A drone's camera post plugs down into a mount, where a sliding latch catches it and sprung contacts meet its end. Needed: the piece that closes the latch's chamber from below and carries the contacts. Datum: post axis, z = 0 at the mount's underside.
- Mount: takes four 2.2 mm tapping screws at x = ±11, y = ±25.5.
- Chamber: x = ±19.3, y = -21.5 to 19; a spring pocket runs on to y = 24.5.
- Post: Ø29.9, ends at z = -4.2, and can sink 0.5 further.
- Contact block: Ø20, stands on z = -9.2. Under it a Ø12 spigot, 2 mm deep, has a 3 mm key reaching to y = -9.5. Its leads leave below.
- Four dampers, Ø10, on radius 38 at 45° and every 90°.
- A fixed deck lies at z = -18.2; the leads need 5 mm above it.
- Rain can run down the post. 300 a year.

Two jobs, one piece: a flat lid with a cup hanging from its middle. The loads are light: the latch's weight, the contacts' springs and the post when it sinks onto them. So sintered PA12 does, and at 300 a year it needs no tool.

The lid is 2.4 mm thick and 44 x 60 mm, which covers chamber and spring pocket. Its corners have a 14 mm radius and so keep nearly 3 mm from the dampers.

The cup's bore is Ø30.7, 0.4 mm clear of the post all round, with a 2 mm wall. Its floor lies at z = -9.2 and is 2 mm thick, just the spigot's depth. The opening for the spigot copies its key with 0.15 mm of play, so the contacts can only go in facing the right way. The cup ends at z = -11.2, which leaves 7 mm over the deck for the leads.

Rain would stand in the cup round the contacts. Two 4 mm holes at its edge, beside the contact block, let it out.

The part in build123d (millimetres):

```python
"""Latch plate. The latch's floor. Its cup carries the gimbal's contacts."""

import math
from build123d import *

WALL = 2
CLEAR = {2: 2.4, 2.2: 2.5, 2.5: 2.9, 3: 3.4}
ADAPTER_H = 34
LATCH_Z = 20.6
LATCH_PLATE_T, LATCH_PLATE_SIZE, LATCH_PLATE_CORNER, LATCH_SCREWS = 2.4, (44, 60), 14, (11, 25.5)
CONTACT_H = 5
CONTACT_SPIGOT = 12
CONTACT_KEY_W = 3
SOCKET_KEY_TO = 9.5
CUP_DRAIN_D = 4  # empties the contacts' cup onto the deck
POST_PLUG_D = 29.9
POST_PLUG_L = 18


def polar(r, angle):
    return (r * math.cos(math.radians(angle)), r * math.sin(math.radians(angle)))


def ring_of(r, angles):
    return [polar(r, a) for a in angles]


def discs(plane, points, d):
    with BuildSketch(plane) as circles:
        with Locations(*points):
            Circle(d / 2)
    return circles.sketch


def level(z):
    return Plane.XY.offset(z)


CUT = Mode.SUBTRACT
LATCH_PLATE_SCREWS = [(x * LATCH_SCREWS[0], y * LATCH_SCREWS[1]) for x in (-1, 1) for y in (-1, 1)]
LATCH_FLOOR = LATCH_Z - 0.4
CUP_FLOOR = ADAPTER_H - POST_PLUG_L - CONTACT_H


def latch_plan(z):
    with BuildSketch(level(z)) as plan:
        RectangleRounded(*LATCH_PLATE_SIZE, LATCH_PLATE_CORNER)
    return plan.sketch


def keyed_round(z, d, key_to, play=0):
    """The contact spigot's outline, with its key toward -Y."""
    with BuildSketch(level(z)) as outline:
        Circle(d / 2 + play)
        Rectangle(CONTACT_KEY_W + 2 * play, key_to + play, align=(Align.CENTER, Align.MAX))
    return outline.sketch


bore, floor = POST_PLUG_D + 0.8, CUP_FLOOR - LATCH_FLOOR
with BuildPart() as plate:
    extrude(latch_plan(0), -LATCH_PLATE_T)
    extrude(discs(Plane.XY, [(0, 0)], bore + 2 * WALL), floor - WALL)
    extrude(discs(Plane.XY, [(0, 0)], bore), floor, mode=CUT)
    extrude(keyed_round(0, CONTACT_SPIGOT, SOCKET_KEY_TO, 0.15), floor - WALL, mode=CUT)
    extrude(discs(Plane.XY, LATCH_PLATE_SCREWS, CLEAR[2.2]), -LATCH_PLATE_T, mode=CUT)
    extrude(discs(level(floor), ring_of((bore - CUP_DRAIN_D) / 2 - 0.3, (0, 180)), CUP_DRAIN_D), -WALL, mode=CUT)

result = plate.part
```
